The suspension arm on each side of a delivery robot swings on one pin, and a second, identical pin ends its travel inside a polyurethane ring, which makes 800 pins a year. Both pass through a fork 45 mm wide, with reamed 12 mm holes in two cheeks 6.3 mm thick; between the cheeks the arm is 30 mm wide, and turns on two dry polymer bushes of 12 mm bore and 12 mm length, one at each face. That side of the robot puts 390 N on the pivot, and when one wheel hangs free the stop holds it on a lever of 29 mm against 116 mm, so either pin may see 1,600 N; a fitter must be able to draw them out to one side, and the floor is often wet.

At 1,600 N the stop pin is the harder case. The ring spreads the load over 30 mm between the cheeks, which gives 9.5 N m of bending and about 56 MPa in a 12 mm pin. Plain C45 carries that unhardened.

The shank is 11.96 mm, so it slides through the reamed holes and turns freely in the bushes. A head 16 mm across and 3 mm thick stops it at one cheek. At the other, a 9 mm groove takes a standard E-clip. The grip is 45.4 mm, which leaves 0.4 mm of play over the fork. The groove lies outside the cheek, where the pin no longer bends.

With head, shank, groove and chamfer on one axis, it is turned from bar in a single chucking and parted off. Nickel plating keeps rust out of the bushes. Pull the clip, and the pin comes out by its head.

CAD program (CadQuery, mm):

```python
"""Pivot pin."""

import cadquery as cq

PIN_D = 12
BRACKET = (45, 44, 75)

PIN_GRIP, PIN_HEAD, PIN_GROOVE = BRACKET[0] + 0.4, (16, 3), (9, 1.15)  # groove for a DIN 6799 clip
PIN_L, PIN_R = PIN_GRIP + 5, PIN_D / 2 - 0.02


def make_pivot_pin():
    head = cq.Workplane("XY").circle(PIN_HEAD[0] / 2).extrude(-PIN_HEAD[1])
    shank = cq.Workplane("XY").circle(PIN_R).extrude(PIN_L).faces(">Z").chamfer(0.8)
    groove = (
        cq.Workplane("XY", origin=(0, 0, PIN_GRIP))
        .circle(20 / 2)
        .circle(PIN_GROOVE[0] / 2)
        .extrude(PIN_GROOVE[1])
    )
    return head.union(shank).cut(groove)


result = make_pivot_pin()
```
